In a hand-pumped puller, oil passes two check valves between reservoir, pump and cylinder. Design the piece that holds both valves. Zero is the floor of the bore that it sits in.

- Bore: 22.5 mm. The pump barrel screws down on the piece and stops 30 mm above the floor.
- Floor and barrel end each have a recess 18 mm across and 1.2 mm deep for an O-ring of 15 x 1.5.
- Suction oil enters the bore through a 5 mm side hole at 13.5 mm; the piece may sit at any angle to it.
- Pressure oil leaves through a central 13 mm hole in the floor.
- Each valve: a 3.5 mm ball, its centre 11.6 mm in from the mouth, a light spring, and a stop with an M6 x 0.75 thread, 4 mm long.
- Pressure: 825 bar, at times on one end only.
- 3,000 a year.

Pressure on one end lifts the block with 254 mm² × 82.5 MPa = 21 kN, so it is clamped steel on steel between floor and barrel, and the O-rings only seal. That calls for 42CrMo4, turned from tempered bar to 22.3 x 30 mm. A pilot 14 mm across and 0.8 mm high at each end centres its O-ring and leaves 0.4 mm of the recess for oil.

The two valves stand side by side, 3.5 mm off the axis, one opening up and one down. At that offset the M6 mouth of the outlet just fits inside the 13 mm hole. Each pocket is a 5.25 mm drilling 12 mm deep, tapped for 5.5 mm; its drill cone meets a 2.5 mm hole, and the edge is coined as the ball's seat.

A groove 4 mm wide runs round the block at 13.5 mm, so it can go in at any angle. A 3 mm cross hole leads from it to the inlet valve. The outlet's hole runs through to the pump end.

CAD program (CadQuery, mm):

```python
"""Valve block."""

import math
import cadquery as cq

DRILL_SLOPE = math.tan(math.radians(59))  # 118 degree drill point
NECK_FLOOR = 213
INLET_Z = 226.5
BLOCK_D, BLOCK_H, BLOCK_GROOVE_D, BLOCK_GROOVE_W = 22.3, 30, 17, 4
PILOT_D = 14
PILOT_H = 0.8
CROSS_D = 3
VALVE_AT = 3.5
VALVE_DEPTH = 12
VALVE_SEAT = 2.5
STOP_THREAD = 6
STOP_PITCH = 0.75
STOP_TAPPED = 5.5
VALVE_POCKET = STOP_THREAD - STOP_PITCH
BLOCK_INLET = INLET_Z - NECK_FLOOR

VALVES = [
    cq.Location((VALVE_AT, 0, BLOCK_H + PILOT_H)),
    cq.Location((-VALVE_AT, 0, -PILOT_H), (180, 0, 0)),
]  # mouths of inlet and outlet valve in the block
SEAT_ENDS = (BLOCK_INLET - BLOCK_H - 2.5, -BLOCK_H - 3)


def drilled(d, start, end):
    """What a drill takes out along z: full size from start to end, then its point."""
    tip = end + math.copysign(d / 2 / DRILL_SLOPE, end - start)
    return (
        cq.Workplane("XZ")
        .polyline([(0, start), (d / 2, start), (d / 2, end), (0, tip)])
        .close()
        .revolve(360, (0, 0, 0), (0, 1, 0))
    )


block = cq.Workplane("XY").circle(BLOCK_D / 2).extrude(BLOCK_H).edges("%CIRCLE").chamfer(0.3)
pilots = cq.Workplane("XY", origin=(0, 0, -PILOT_H)).circle(PILOT_D / 2).extrude(BLOCK_H + 2 * PILOT_H)
groove = (
    cq.Workplane("XY", origin=(0, 0, BLOCK_INLET - BLOCK_GROOVE_W / 2))
    .circle((BLOCK_D + 1) / 2)
    .circle(BLOCK_GROOVE_D / 2)
    .extrude(BLOCK_GROOVE_W)
)
block = block.union(pilots).cut(groove)

for valve, end in zip(VALVES, SEAT_ENDS):
    bore = (
        drilled(VALVE_POCKET, 0, -VALVE_DEPTH)
        .union(drilled(VALVE_SEAT, 0, end))
        .union(cq.Workplane("XY").circle(STOP_THREAD / 2).extrude(-STOP_TAPPED))
    )
    block = block.cut(cq.Workplane(obj=bore.val().moved(valve)))

cross = (
    drilled(CROSS_D, BLOCK_D, VALVE_AT - 1)
    .rotate((0, 0, 0), (0, 1, 0), 90)
    .translate((0, 0, BLOCK_INLET))
)
block = block.cut(cross)  # feeds the inlet valve from the groove

result = block
```
